We need the cover of a valve's switch box. It closes the box and carries a clear dome, under which a beacon turns.

Measure from the shaft's axis at the joint with the base; x is to the right, heights go up. The base is 114 × 86 mm with bowed sides, centred at x = 12. Its cord seal runs 3 mm inside the edge and needs a flat face. Its M5 threads are at x = −39 and 63, y = ±38. The screws must stay in the cover when it is lifted off.

The 9.92 mm shaft passes through, with an O-ring at 12 mm. Switch screws inside reach 7 mm, and a clip on the shaft 5.5 mm.

The dome sits at 16 mm. Its flat rim is 63 mm inside and 73 mm outside, with M4 screws at x and y = ±26.5. A loose mask inside it has notches 5.2 mm wide and 1.8 mm high, front and rear, and must not turn.

IP65, hosed down; 3,000 a year.

The cover has to lead from an oblong joint to a round dome seat that is off its centre. A die casting in A380 gives that shape directly, with a sloping roof that sheds water. The top is 3 mm thick, and the outside is painted black.

The rim is 6 mm wide and flat, so the base's seal lies in its middle. Four lugs outside it take waisted screws. Each lug has 2.5 mm of M5 thread at the top and a wider hole below. Once the screw's own thread has passed through, its thin neck hangs loose in the lug, and it can't drop out.

The shaft runs in a 10 mm bore 8 mm long. A cone at the lower end leads the O-ring in as the cover is lowered.

The dome's seal is a 1.5 mm cord in a groove 1.1 mm deep, a squeeze of 27%. The M4 holes lie outside it and end blind. Two keys, 5 mm wide and 1.5 mm high, enter the mask's notches and hold it in line.

The model, in build123d:

```python
"""Box cover."""

from functools import cache
from math import cos, radians, sin, tan
from build123d import *

BOX_X, BOX_L, BOX_W, BOX_BULGE, BOX_CORNER, RIM_W, WALL = 12, 104, 76, 5, 14, 6, 3
LUGS = [(BOX_X + x, y) for x in (-51, 51) for y in (-38, 38)]
LUG_D = 13
LUG_H = 6
LUG_THREAD = 2.5
LUG_BORE = 5.8
COVER_H, COVER_R, DOME_SCREWS = 16, 36.5, [(x, y) for x in (-26.5, 26.5) for y in (-26.5, 26.5)]
GLASS_R = 33.7
DOME_SEAL, DOME_CORD, DOME_GROOVE_W, DOME_GROOVE_DEPTH, KEY_W, KEY_H = 65, 1.5, 2, 1.1, 5, 1.5
SHAFT_D = 10
COVER_HUB = 8
CUT = Mode.SUBTRACT
PITCHES = {3: 0.5, 4: 0.7, 5: 0.8, 6: 1, 8: 1.25, 10: 1.5}


def polar(r, angle):
    return r * cos(radians(angle)), r * sin(radians(angle))


def figure(points):
    """A face through corners (u, v) or (u, v, radius)."""
    with BuildSketch() as s:
        with BuildLine():
            Polyline([p[:2] for p in points], close=True)
        make_face()
        for r in {p[2] for p in points if len(p) == 3}:
            fillet([s.vertices().sort_by_distance((*p[:2], 0))[0] for p in points if p[2:] == (r,)], r)
    face = s.face()
    return face if face.normal_at().Z > 0 else -face


def turned(points, plane=Plane.XY, mode=Mode.ADD):
    """Feature: a half section (r, z) revolved about the plane's z."""
    section = Plane(plane.origin, plane.x_dir, -plane.y_dir).location * figure(points)
    revolve(section, Axis(plane.origin, plane.z_dir), mode=mode)


def prism(shape, z0, z1, plane=Plane.XY, mode=Mode.ADD, draft=0):
    """Feature: a sketch extruded from z0 to z1, narrowing by the draft."""
    for face in shape.faces():
        solid = extrude(face if face.normal_at().Z > 0 else -face, abs(z1 - z0), taper=draft, mode=Mode.PRIVATE)
        add(plane.offset(z0).location * (solid if z1 > z0 else solid.mirror(Plane.XY)), mode=mode)


def rod(d, z0, z1, at=((0, 0),), plane=Plane.XY, mode=Mode.ADD, draft=0):
    """Feature: round bosses from z0 to z1, narrowing by the draft."""
    h = abs(z1 - z0)
    with Locations([plane.location * Pos(u, v, (z0 + z1) / 2) * Rot(0 if z1 > z0 else 180, 0, 0) for u, v in at]):
        if draft:
            Cone(d / 2, d / 2 - h * tan(radians(draft)), h, mode=mode)
        else:
            Cylinder(d / 2, h, mode=mode)


def hole(d, z0, z1, at=((0, 0),), plane=Plane.XY, draft=0):
    rod(d, z0, z1, at, plane, CUT, draft)


def tapped(d, z0, z1, at, plane=Plane.XY, run_out=2):
    """Feature: blind threads from z0 to z1, drilled run_out pitches deeper."""
    hole(d, z0, z1, at, plane)
    hole(core_size(d), z0, z1 + run_out * PITCHES[d] * (1 if z1 > z0 else -1), at, plane)


def core_size(d):
    return round(d - PITCHES[d] + 0.001, 1)


def block(u0, u1, v0, v1, z0, z1, r=0, plane=Plane.XY, mode=Mode.ADD, draft=0):
    corners = [(u0, v0), (u1, v0), (u1, v1), (u0, v1)]
    prism(figure([(*c, r) for c in corners] if r else corners), z0, z1, plane, mode, draft)


@cache
def box_outline(inset=0):
    """Four shallow arcs with round corners."""
    with BuildSketch() as s:
        Circle(BOX_L)
        for way, (across, chord) in zip(range(0, 360, 90), 2 * [(BOX_L, BOX_W), (BOX_W, BOX_L)]):
            r = chord**2 / (8 * BOX_BULGE) + BOX_BULGE / 2
            with Locations(Pos(polar(across / 2 + BOX_BULGE - r, way)) * Rot(0, 0, way + 180)):
                Circle(r - inset, mode=Mode.INTERSECT)
        fillet(s.vertices(), BOX_CORNER - inset)
    return Pos(BOX_X, 0) * s.face()


DOME_SCREW_DEPTH = 6.5


def cover_roof(inset, z0, r, z1):
    """From the outline at z0 to a circle at z1."""
    foot = box_outline(inset).outer_wire()
    arcs = [Edge.make_three_point_arc(*((e @ t).normalized() * r for t in (0, 0.5, 1))) for e in foot.edges()]
    return Solid.make_loft([Pos(0, 0, z0) * foot, Pos(0, 0, z1) * Wire(arcs)], ruled=True)


def cover_casting():
    with BuildPart() as p:
        prism(box_outline(), 0, LUG_H - 0.5, draft=3)
        add(cover_roof(2.5, LUG_H - 0.5, COVER_R, COVER_H))
        rod(LUG_D, 0, LUG_H, LUGS, draft=2)
        rod(12, COVER_H, LUG_H - 1, DOME_SCREWS, draft=-2)
        prism(box_outline(RIM_W), 0, 2.5, mode=CUT, draft=3)
        add(cover_roof(RIM_W + 0.6, 2.5, COVER_R - 3.5, COVER_H - WALL), mode=CUT)
        rod(9, COVER_H - 1, LUG_H - 1, DOME_SCREWS, draft=3)
        rod(17, COVER_H - 1, COVER_HUB, draft=3)
        hole(LUG_BORE, 0, LUG_H - LUG_THREAD, LUGS, draft=3)
        hole(SHAFT_D + 1.4, COVER_HUB, COVER_HUB + 2.5, draft=30)
        r, w, floor = (DOME_SEAL + DOME_CORD) / 2, DOME_GROOVE_W / 2, COVER_H - DOME_GROOVE_DEPTH
        turned([(r - w - 0.1, COVER_H), (r - w, floor), (r + w, floor), (r + w + 0.1, COVER_H)], mode=CUT)
        for way in (-1, 1):  # keys for the mask
            block(-KEY_W / 2, KEY_W / 2, way * (MASK_ROOM - 0.5), way * (DOME_ROOM - 0.6), COVER_H, COVER_H + KEY_H, draft=5)
    return p.part


DOME_ROOM = GLASS_R - 2
MASK_ROOM = GLASS_R - 3.8

with BuildPart() as p:
    add(cover_casting())
    hole(SHAFT_D, COVER_HUB, COVER_H)
    hole(5, 0, LUG_H, LUGS)  # threads that keep the waisted screws captive
    tapped(4, COVER_H, COVER_H - DOME_SCREW_DEPTH, DOME_SCREWS)

result = p.part
```
